The body is the live backbone of a hand-held welding electrode holder: it carries up to 200 A from the cable to rods of 2.5 to 4 mm, which a jaw presses onto its front face in line with the handle, square to it or at 45°. With x from the holder's nose, 7 mm ahead of the body, and y up from that face, the jaw's 6 mm wide hub turns at x 72, y 6 on a pin with a 5.9 mm shank and a 4 mm stem that is riveted over; a cover under the front is held by two M4 screws from below at x 18.2 and 47; a spring cup 16 mm across, with a 5.8 mm spigot 1 mm long beneath it, presses down at x 96.5 with up to 390 N; cable of 8 to 12 mm over the strands enters from behind at x 146.5, under a 0.8 mm copper shim that keeps the clamp screws off the strands; and a tubular handle with a bore that narrows from 24.3 mm at x 112 to 23.4 mm at x 148, a 19 mm slot in its top as far as x 111.5 and a hood behind that, 17.2 mm above the face inside at x 126, slides on from the rear, guided by a tapering 3.3 to 4 mm keyway on each side and held by an M4 screw from below at x 96.5, through a seat 7.5 mm below the face that has to pass under the body's rear on its way in. A 300 N squeeze, with the palm at x 162, must not bend it, and 100,000 are needed a year.

Current and bending both call for one solid piece. I use brass, gravity die cast with a cored cable bore and then copper-plated; soft copper would creep under the spring.

The front is a bar 7.5 mm deep with 90° V grooves 1.9 mm deep, so a 2.5 mm rod still stands 1.1 mm proud for the jaw to press. Two ears 6.4 mm apart guide the hub.

The palm's moment at the handle screw is 300 N × 65.5 mm = 19.7 N·m. A bar 16 mm wide would see about 175 MPa at that hole, against a proof stress of 120 MPa. So it widens to 22.4 mm and carries a wall 5 mm high round the cup, which brings the stress to about 106 MPa.

At the rear, a 14 mm bore 36 mm deep takes the strands, with two M6 threads in a boss above it. Fins, 3 mm thick at the rear and 3.8 mm in front, run in the handle's keyways.

The model, in CadQuery:

```python
"""Body."""

import cadquery as cq
from math import radians, sin, tan

CORE_DRAFT = 0.6
CAST_DRAFT = 3
CAST_R = 1.5
PIVOT = (72, 6)
PIVOT_D = 6
STEM_D = 4
EAR_R, EAR_HALF, EAR_SLOPE, EAR_GAP = 6, 7, 25, 6.4
JAW_TIP, JAW_HALF = 7, 7
JAW_DEPTH, BAR_HALF, BAR_WIDENS, BAR_END = 7.5, 8, (55, 61), 111
GROOVE_DEPTH, GROOVE_FRONT, GROOVE_STAR = 1.9, 14, 30.2
GROOVE_ANGLES = (45, 90, 135)  # to the handle, of the three that cross on the centre line
SCREW_D = 4
CRADLE_X, CRADLE_FLARE, CRADLE_DRAFT, CRADLE_R = (72, 108), 10, 18, 1  # it stiffens the bar where the hand's squeeze bends it
WALL_RISE_X, WALL_T, WALL_H = (84.5, 91), 3, 5  # the cradle's wall
TERMINAL_X, TERMINAL_Y, TERMINAL_D, TERMINAL_NOSE = (105, 146.5), 2, 18.5, 2
CABLE_D, CABLE_DEPTH, CABLE_MOUTH = 14, 36, 15.5  # 12.7 clear under the lifted shim, for IEC 60245-6 welding cable to 70 mm2
CLAMP_X, CLAMP_BOSS_W, CLAMP_FACE = (114, 122), 13, 15.5
CLAMP_D = 6
FIN_X, FIN_T, FIN_REACH = (109, 145), 3, 11.2  # a fin on each flank keys the handle
SPRING_X = 96.5
CUP_BORE = 12.5
CUP_WALL = 1.5
SPIGOT_HOLE = 6
SPIGOT_DEPTH = 1.5
COVER_SCREWS_X = (18.2, 47)


def slope(degrees):
    return tan(radians(degrees))


def middle(span):
    return (span[0] + span[1]) / 2


def length(span):
    return span[1] - span[0]


def across(x, y=0):
    """A plane across the holder."""
    return cq.Plane(origin=(x, y, 0), xDir=(0, 0, -1), normal=(1, 0, 0))


def level(y, x=0):
    """A plane that faces up."""
    return cq.Plane(origin=(x, y, 0), xDir=(1, 0, 0), normal=(0, 1, 0))


def outline(corners):
    points = [cq.Vector(x, y, 0) for x, y, _ in corners]
    face = cq.Sketch().face(cq.Wire.makePolygon(points, close=True))
    for x, y, radius in corners:
        if radius:
            face = face.vertices(cq.selectors.NearestToPointSelector((x, y, 0))).fillet(radius).reset()
    return face


def slab(corners, half):
    """A side outline, extruded to both sides of Z = 0."""
    return cq.Workplane("XY", origin=(0, 0, -half)).placeSketch(outline(corners)).extrude(2 * half)


def tapered(plan, x, y, to, draft):
    """A symmetric plan at (x, y), extruded along Y as far as to; it narrows by draft."""
    plane = cq.Plane(origin=(x, y, 0), xDir=(1, 0, 0), normal=(0, 1 if to > y else -1, 0))
    return cq.Workplane(plane).placeSketch(plan).extrude(abs(to - y), taper=draft)


def oblong(along, wide, radius=0):
    return outline([(x * along / 2, y * wide / 2, radius) for x, y in ((-1, -1), (1, -1), (1, 1), (-1, 1))])


def vee_groove(start, end, depth):
    """A 90 degree V between two points (x, z) of a face at Y = 0."""
    a, b = cq.Vector(start[0], 0, start[1]), cq.Vector(end[0], 0, end[1])
    plane = cq.Plane(origin=a, xDir=(0, 1, 0), normal=b - a)
    return cq.Workplane(plane).polygon(4, 2 * depth).extrude((b - a).Length)


def rod_grooves(over=3):
    """Start and end (x, z) of each groove, running on past the jaw's edges; the long one ends in a screw hole."""
    reach = JAW_HALF + over
    crossing = [(GROOVE_FRONT, 0)] + [(GROOVE_STAR, reach * slope(90 - angle)) for angle in GROOVE_ANGLES]
    return [((JAW_TIP - over, 0), (COVER_SCREWS_X[1], 0))] + [((x - run, -reach), (x + run, reach)) for x, run in crossing]


def bar_plan():
    """The jaw and the wider bar behind it, seen from above."""
    side = [(JAW_TIP, JAW_HALF, CAST_R), (BAR_WIDENS[0], JAW_HALF, 5), (BAR_WIDENS[1], BAR_HALF, 5), (BAR_END, BAR_HALF, 4)]
    return outline([(x, -z, r) for x, z, r in side] + side[::-1])


def fins(span=FIN_X):
    """The terminal's two fins; they thin toward the rear, as the handle's grooves do."""
    edge = [(x, FIN_T / 2 + (FIN_X[1] - x) * slope(CORE_DRAFT), 0) for x in span]
    return slab([(x, -y, r) for x, y, r in edge] + edge[::-1], FIN_REACH)


def cradle():
    """Between ears and terminal the bar is as wide as the fins, and a wall runs round three sides of the spring's cup."""
    (front, rear), inside = CRADLE_X, 2 * (FIN_REACH - WALL_T + WALL_H * slope(CAST_DRAFT))
    side = [(front, BAR_HALF, 0), (front + CRADLE_FLARE, FIN_REACH, 5), (rear, FIN_REACH, 0)]
    plan = outline([(x, -z, r) for x, z, r in side] + side[::-1])
    room = (
        tapered(oblong(2 * (SPRING_X - front) + inside, inside, CUP_BORE / 2 + CUP_WALL), front, WALL_H, 0, CAST_DRAFT)
        .faces("<Y").edges().fillet(CRADLE_R)
    )
    wall = (
        tapered(plan, 0, 0, WALL_H, CAST_DRAFT)
        .faces(">Y").edges().fillet(CRADLE_R)
        .cut(room)
        .intersect(slab([(WALL_RISE_X[0], 0, 0), (rear, 0, 0), (rear, WALL_H, 0), (WALL_RISE_X[1], WALL_H, 0)], FIN_REACH))
    )
    return (
        tapered(plan, 0, 0, -JAW_DEPTH, CRADLE_DRAFT)
        .faces("<Y").edges().fillet(CRADLE_R)
        .union(wall)
    )


def body_casting():
    """The body with its bore filled; the die parts at the jaw's face."""
    peak = PIVOT[1] + EAR_R / sin(radians(EAR_SLOPE))
    ears = (
        slab([(-peak * slope(EAR_SLOPE), 0, 0), (peak * slope(EAR_SLOPE), 0, 0), (0, peak, EAR_R)], BAR_HALF)
        .translate((PIVOT[0], 0, 0))
        .intersect(tapered(oblong(4 * EAR_R, 2 * BAR_HALF), PIVOT[0], 0, 3 * EAR_R, CAST_DRAFT))
        .cut(tapered(oblong(5 * EAR_R, EAR_GAP - 2), PIVOT[0], PIVOT[1] + EAR_R, 0, CAST_DRAFT))
    )
    boss = (
        tapered(oblong(length(CLAMP_X) + CLAMP_BOSS_W, CLAMP_BOSS_W, 6), middle(CLAMP_X), 0, CLAMP_FACE, CAST_DRAFT)
        .faces(">Y").edges().fillet(CAST_R)
    )
    (front, rear), radius, lean = TERMINAL_X, TERMINAL_D / 2, slope(CAST_DRAFT)
    profile = [(front, 0, 0), (front, TERMINAL_Y, 0), (front + TERMINAL_NOSE, radius, 3), (rear - radius * lean, radius, 1), (rear, TERMINAL_Y, 0), (rear, 0, 0)]
    terminal = cq.Workplane(level(TERMINAL_Y)).placeSketch(outline(profile)).revolve(360, (0, 0, 0), (1, 0, 0))
    return (
        tapered(bar_plan(), 0, 0, -JAW_DEPTH, CAST_DRAFT)
        .faces("<Y").edges().fillet(1)
        .union(terminal)
        .union(ears)
        .union(boss)
        .union(cradle())
        .union(fins((CRADLE_X[1] - CRADLE_R, FIN_X[1])))
    )


# the ears' outer faces, and the gap between them
trim = 1.5 * BAR_HALF - EAR_HALF
flanks = (
    cq.Workplane(level(0, PIVOT[0]))
    .pushPoints([(0, -EAR_HALF - trim / 2), (0, EAR_HALF + trim / 2)])
    .rect(4 * EAR_R, trim)
    .extrude(3 * EAR_R)
)
gap = cq.Workplane(level(0, PIVOT[0])).rect(4 * EAR_R, EAR_GAP).extrude(3 * EAR_R)
part = body_casting().cut(flanks).cut(gap)

for start, end in rod_grooves():
    part = part.cut(vee_groove(start, end, GROOVE_DEPTH))

result = (
    part
    # a hole through both ears for the pin's stem, opened up in one ear for its thicker shank
    .copyWorkplane(cq.Workplane("XY", origin=(0, 0, BAR_HALF)))
    .pushPoints([PIVOT])
    .hole(STEM_D)
    .copyWorkplane(cq.Workplane("XY"))
    .pushPoints([PIVOT])
    .hole(PIVOT_D, BAR_HALF)
    # cable
    .copyWorkplane(cq.Workplane(across(TERMINAL_X[1], TERMINAL_Y)))
    .pushPoints([(0, 0)])
    .cskHole(CABLE_D, CABLE_MOUTH, 90, CABLE_DEPTH)
    # clamp screws
    .copyWorkplane(cq.Workplane(level(CLAMP_FACE)))
    .pushPoints([(x, 0) for x in CLAMP_X])
    .hole(CLAMP_D, CLAMP_FACE - TERMINAL_Y)
    # cover screws
    .copyWorkplane(cq.Workplane(level(0)))
    .pushPoints([(x, 0) for x in COVER_SCREWS_X])
    .hole(SCREW_D)
    # spring cup's spigot, and the handle's screw from below
    .copyWorkplane(cq.Workplane(level(0)))
    .pushPoints([(SPRING_X, 0)])
    .cboreHole(SCREW_D, SPIGOT_HOLE, SPIGOT_DEPTH)
)
```
